Your plate closes the underside of a box girder in a welded aluminium shaking table. The girder takes the force of two hydraulic legs inward to the table's core.

Datum: the table's centre and the deck's underside. At the outer end is a solid pad whose inner face lies at 718, is 346 mm wide and ends 120 mm down. At the inner end is a wall at 222.5, 576 mm long and 382 mm deep. Two webs, 20 mm thick and centred 135 mm either side, have lower edges that fall from 92.6 mm down at the pad to 345 mm at the wall.

The legs push with 114 kN upward and 14 kN outward, or pull as hard the other way, at 845 and 291 mm down. The deck above is 25 mm thick. The closed space must breathe during welding, and no heat treatment follows. Thirty a year.

The girder bends, and this plate is its lower flange. At the wall the moment about the deck is 114 kN x 0.62 m + 14 kN x 0.30 m = 75 kN m. Over a height of about 0.37 m, deck to sole, that is 203 kN horizontally, or 228 kN along the sloping plate. At the pad it is 18.7 kN m over 0.116 m, or 181 kN along the plate.

It is 20 mm thick and widens from 336 mm at the pad to 480 mm at the wall. The stress is then about 27 MPa at the pad and 24 at the wall. A constant 336 mm would see 34 MPa at the wall's weld, the worse place for fatigue in 6061 as welded.

At the pad it stays 5 mm inside each end of the face, and it stands 23 mm or more outside the webs, which leaves room for the welds. It lies at 27°, along the webs' edges, and is 555 mm long.

The plate is laser-cut flat. At 27°, square ends would each touch the pad or the wall along one edge only and gape 9 mm at the other. At the pad the gap would be on the inside, where no torch reaches, and a bevel cut from below would leave it open at the root. So the plate is 9 mm longer at that end than a square one could be. Before welding, both ends are milled from below to a 2 mm nose at the top. This leaves a 45° groove against the pad and the wall, for seams through the full 20 mm, which the stresses above count on. The noses gape less than 1 mm, and the root run melts through them. Because of the slope, the bevel at the pad takes 55 mm of the plate's length, and the one at the wall 6 mm. A 20 mm hole in the middle lets hot air out while the box is welded shut. The two side edges are free and are broken 0.4 mm.

The part in CadQuery (millimetres):

```python
"""Sole plate, drawn flat: the origin is the middle of the line where the underside's plane meets the pad, y runs to the wall and z toward the webs."""

import math
import cadquery as cq

BREAK = 0.4
UP_BLOCK = [(77, 1040), (230, 936), (230, 818), (173, 718)]
PLATE_T = 20
FEET_R = 425
PAD = [(173, 975), *UP_BLOCK[1:]]
SOLE_W = (480, 336)
SOLE_SLOPE = 27
VENT_D = 20
SOLE_GROOVE, SOLE_NOSE = 45, 2  # degrees between each bevel and the pad or wall, and the height left square at the root

KEEL_FACE, PAD_FACE = (FEET_R + PLATE_T) / 2, PAD[-1][1]
SOLE_L = (PAD_FACE - KEEL_FACE - PLATE_T * math.sin(math.radians(SOLE_SLOPE))) / math.cos(math.radians(SOLE_SLOPE))

# Both ends are bevelled from below. The pad's face leans away over the flat plate, so the nose there reaches beyond the origin
BEVEL_H = PLATE_T - SOLE_NOSE
PAD_END = -BEVEL_H * math.tan(math.radians(SOLE_SLOPE))
PAD_BEVEL, WALL_BEVEL = (BEVEL_H * math.tan(math.radians(SOLE_GROOVE + lean)) for lean in (SOLE_SLOPE, -SOLE_SLOPE))
SOLE_SIDE = [(PAD_END + PAD_BEVEL, 0), (SOLE_L - WALL_BEVEL, 0), (SOLE_L, BEVEL_H), (SOLE_L, PLATE_T), (PAD_END, PLATE_T), (PAD_END, BEVEL_H)]


def side_edge(edge):
    """Whether an edge of a sole stands out beyond its webs."""
    return abs((edge.endPoint() - edge.startPoint()).y) > SOLE_L / 2


keel, pad = (w / 2 for w in SOLE_W)
side = cq.Workplane("YZ").polyline(SOLE_SIDE).close().extrude(SOLE_W[0], both=True)
sole = (
    cq.Workplane("XY")
    .polyline([(-pad, PAD_END), (pad, PAD_END), (keel, SOLE_L), (-keel, SOLE_L)])
    .close()
    .extrude(PLATE_T)
    .edges()
    .filter(side_edge)
    .chamfer(BREAK)
    .intersect(side)
    .faces(">Z")
    .workplane(origin=(0, SOLE_L / 2, 0))
    .hole(VENT_D)
)

result = sole
```
